A slotted light sensor of 4 g, 15 mm wide and 17 high, has to stand upright above the edge of a 12 mm square bar beside a moving carriage. Measured from the bar's top edge and the sensor's centre line, the bar has two M3 threads 4.5 mm to each side and 6 below, 6 mm deep; the sensor's back lies flush with the bar's outer side and has M3 inserts 4.5 mm to each side and 12 above, also 6 deep. Knocks during service shouldn't shift it, since it sets the machine's home position, and 300 are wanted per year in a clean room.

The bar's side and the sensor's back lie in one plane, so a flat plate joins them and no bend can spoil the position. I laser cut it from 3 mm stainless 304, which needs no coating in a clean room.

The plate is 20.5 mm wide and 29 high. It backs the full 12 mm of the bar and the full 17 mm of the sensor, and its corners are rounded to 2 mm for hands and leads.

Four 3.4 mm holes match the threads, two for each part, so neither the plate nor the sensor can turn on a single screw. With 3 mm of plate, the same M3 x 8 screw gets 5 mm of thread in the bar and in the sensor, without reaching the bottom of either.

CAD program (build123d, mm):

```python
"""Sensor tab. Y = 0 is level with the sensor rail's top."""

from build123d import *

CLEAR = {1.6: 1.8, 2: 2.4, 2.5: 2.7, 3: 3.4, 4: 4.5, 5: 5.5}
SENSOR_RAIL_W = 12
HOME_H = 17
HOME_HOLE_Z = 12
TAB_ENDS, TAB_T, TAB_PITCH, TAB_R = (-11.5, 9), 3, 9, 2

low, high = -SENSOR_RAIL_W, HOME_H
with BuildPart() as part:
    with BuildSketch():
        with Locations((TAB_ENDS[0], low)):
            RectangleRounded(TAB_ENDS[1] - TAB_ENDS[0], high - low, TAB_R, align=(Align.MIN, Align.MIN))
        with Locations((0, low / 2), (0, HOME_HOLE_Z)), GridLocations(TAB_PITCH, 0, 2, 1):
            Circle(CLEAR[3] / 2, mode=Mode.SUBTRACT)
    extrude(amount=TAB_T)

result = part.part
```
